- Purpose: give the electrical units on the right of a vehicle's hull M4 fixing points, worked from above.
- The floor is 1.5 mm steel and must stay unpierced, since water and mud strike it from below.
- Places in mm from the hull's middle (x to the rear, y to the right):
  - y 159: x -60, 60
  - y 160: x -144, -80, -22, 22, 83, 127, 146, 190
  - y 196: x -138, -52, 23, 87, 107, 163
  - y 216: x -22, 22
- Neighbours: a floor stringer's face at y 144; the side wall's bend starts at y 227; a cross channel starts at x 204.5. A 2 mm frame knee stands on the part at x -36, from the stringer to the wall.
- Loads: units up to 0.2 kg each, and a quarter of a 10 kg battery's hold-down at each point on y 159.
- 500 a year.

Since the floor may not be pierced, the threads need a carrier of their own. This is a flat strip of 1.5 mm S235 with eighteen 4 mm holes for self-clinching studs. The studs are pressed in flush with the underside, and the strip is then stitch welded to the floor, which closes the holes from below.

One strip is quicker to place than eighteen separate welded studs, and the laser sets all their positions in one cut. It measures 354 × 79 mm. The ends lie 10 mm beyond the outermost studs, which leaves 4.5 mm to the cross channel. Across, it runs from y 146.5 to 225.5: 2.5 mm clear of the stringer, and 1.5 mm short of the wall's bend, so it lies flat.

The corners have a 4 mm radius. The studs' threads are masked when the hull is painted.

CAD program (FreeCAD, mm):

```python
"""Right stud strip."""

import FreeCAD as App
import Part
from FreeCAD import Vector

RIGHT = 1
SIDES = ENDS = (-1, 1)
PACK_STRAP_X = 60
PACK_STRAP_T = 2
PACK_STUD_Y = 159
STRIP_Y, STRIP_W, STRIP_END, STRIP_T = 186, 79, 10, 1.5
BAY_Y = 196
FOOT_T = 3
UNITS = {"socket": ((-95, BAY_Y), (72, 28, 22), 86), "feed fuses": ((55, BAY_Y), (50, 44, 20), 64),
         "contactor": ((135, BAY_Y), (40, 40, 52), 56), "resistor": ((-112, 160), (50, 16, 16), 64),
         "converter": ((-90, -BAY_Y), (60, 46, 22), 74), "diode": ((168, 160), (30, 14, 16), 44),
         "supply fuse": ((105, 160), (30, 14, 16), 44), "charge fuse": ((0, 160), (30, 14, 16), 44), "sense fuse": ((0, 216), (30, 14, 16), 44)}
BOARD_AT = (70, -BAY_Y)
BOARD_HOLES = (142, 44)
BOARD_MIDDLE_HOLE = 14
STANDOFF_D = 4.2


def grid(dx, dy):
    return [(i * dx / 2, j * dy / 2) for i in SIDES for j in SIDES]


def unit_studs(name):
    (x, y), _, apart = UNITS[name]
    return [(x + end * apart / 2, y) for end in ENDS]


STRAP_STUD_PLACES = grid(2 * PACK_STRAP_X, 2 * PACK_STUD_Y)
STUDS = [(p, PACK_STRAP_T) for p in STRAP_STUD_PLACES] + [(p, FOOT_T) for name in UNITS for p in unit_studs(name)]
BOARD_SCREWS = [*grid(*BOARD_HOLES), *[(BOARD_MIDDLE_HOLE, side * BOARD_HOLES[1] / 2) for side in SIDES]]
STANDOFFS = [(BOARD_AT[0] + x, BOARD_AT[1] + y) for x, y in BOARD_SCREWS]
side = RIGHT

studs, standoffs = ([p for p in places if p[1] * side > 0] for places in ([place for place, _ in STUDS], STANDOFFS))
first, last = (pick(x for x, _ in studs + standoffs) for pick in (min, max))

strip = Part.makeBox(last - first + 2 * STRIP_END, STRIP_W, STRIP_T,
                     Vector(first - STRIP_END, side * STRIP_Y - STRIP_W / 2, 0))
corners = [e for e in strip.Edges if abs(e.CenterOfMass.z - STRIP_T / 2) < 1e-6]
strip = strip.makeFillet(4, corners)

holes = [Part.makeCylinder(d / 2, STRIP_T + 2, Vector(x, y, -1))
         for places, d in ((studs, 4), (standoffs, STANDOFF_D)) for x, y in places]
strip = strip.cut(Part.makeCompound(holes))

result = strip
Part.show(result)
```
